Two arms of a hand-held kitchen press hinge on one pin. Measured along the pin from the outer face of the near ear:

- near ear, 0 to 2 mm, hole 5.2 mm;
- gap of 2.35 mm, in which a 2 mm lever with a 5.2 mm hole turns;
- far ear, 4.35 to 6.35 mm, hole 4.2 mm.

The lever pulls on the pin with 452 N, shared by the ears. It must swing freely by hand for the life of the press, so assembly must not squeeze the ears together. The pin must not come out, and must not rust in the dishwasher. Both ends are in view and near the hand. 200,000 a year are needed.

The danger is a joint that is tight when new, because closing a plain rivet would draw the ears onto the lever. The stepped holes allow a shoulder instead. It is 5.0 mm in diameter and 4.35 mm long, passes the near ear and the lever, and seats on the inside of the far ear. Only the 4.0 mm tail goes through and is spun over, so the closing force runs through the shoulder and the gap stays.

Strength hardly matters: the tail sees 226 / 12.6 = 18 MPa in shear.

I cold head the rivet from 304 stainless wire, which suits the quantity and the dishwasher. The head is 9 mm across and 1.6 mm high, low and domed with a rounded rim, because fingers touch it. The spun head on the far side is 6.5 mm across and 1.4 mm high, enough to cover the 4.2 mm hole all round.

The part in FreeCAD (millimetres):

```python
"""Rivet. The head bears on z = 0 and the shank points to -z. With unset_tail, the tail is straight and stands out of the far ear by that length."""

import math

import FreeCAD as App
import Part
from FreeCAD import Vector

FRAME_T = 2
LEVER_T = 2
HEAD_D = 9
HEAD_H = 1.6
HEAD_RIM = 1.1
HEAD_R = 0.4
PIVOT_HOLE = 5.2
TAIL_HOLE = 4.2
PIVOT_PLAY = 0.2
END_PLAY = 0.35  # of the lever between the ears
EAR_Y = (LEVER_T + END_PLAY) / 2
SHOULDER_D = PIVOT_HOLE - PIVOT_PLAY
SHOULDER_L = FRAME_T + 2 * EAR_Y
TAIL_D = TAIL_HOLE - PIVOT_PLAY
SET_D = 6.5  # the head that is spun over the far ear
SET_H = 1.4
SET_RIM = 0.6
unset_tail = None


def crown_drop(radius, height):
    """How far a domed crown has dropped from its top at half its radius."""
    sphere_r = (radius**2 + height**2) / (2 * height)
    return sphere_r - math.sqrt(sphere_r**2 - (radius / 2) ** 2)


head, shank, tail, far = HEAD_D / 2, SHOULDER_D / 2, TAIL_D / 2, -SHOULDER_L - FRAME_T
top = Vector(0, 0, HEAD_H)
crown = Part.Arc(
    top,
    Vector(head / 2, 0, HEAD_H - crown_drop(head, HEAD_H - HEAD_RIM)),
    Vector(head, 0, HEAD_RIM),
).toShape()
points = [
    Vector(head, 0, HEAD_RIM),
    Vector(head, 0, 0),
    Vector(shank, 0, 0),
    Vector(shank, 0, -SHOULDER_L),
    Vector(tail, 0, -SHOULDER_L),
]
if unset_tail:
    bottom = Vector(0, 0, far - unset_tail)
    points += [Vector(tail, 0, far - unset_tail), bottom]
    profile = [crown] + Part.makePolygon(points).Edges
else:
    bottom = Vector(0, 0, far - SET_H)
    points += [
        Vector(tail, 0, far),
        Vector(SET_D / 2, 0, far),
        Vector(SET_D / 2, 0, far - SET_RIM),
    ]
    set_crown = Part.Arc(
        points[-1],
        Vector(SET_D / 4, 0, far - SET_H + crown_drop(SET_D / 2, SET_H - SET_RIM)),
        bottom,
    ).toShape()
    profile = [crown] + Part.makePolygon(points).Edges + [set_crown]
profile.append(Part.makeLine(bottom, top))
rivet = Part.Face(Part.Wire(profile)).revolve(Vector(0, 0, 0), Vector(0, 0, 1), 360)

rim = [
    edge
    for edge in rivet.Edges
    if len(edge.Vertexes) == 1 and abs(edge.CenterOfMass.z - HEAD_RIM) < 0.01
]
result = rivet.makeFillet(HEAD_R, rim)
Part.show(result)
```
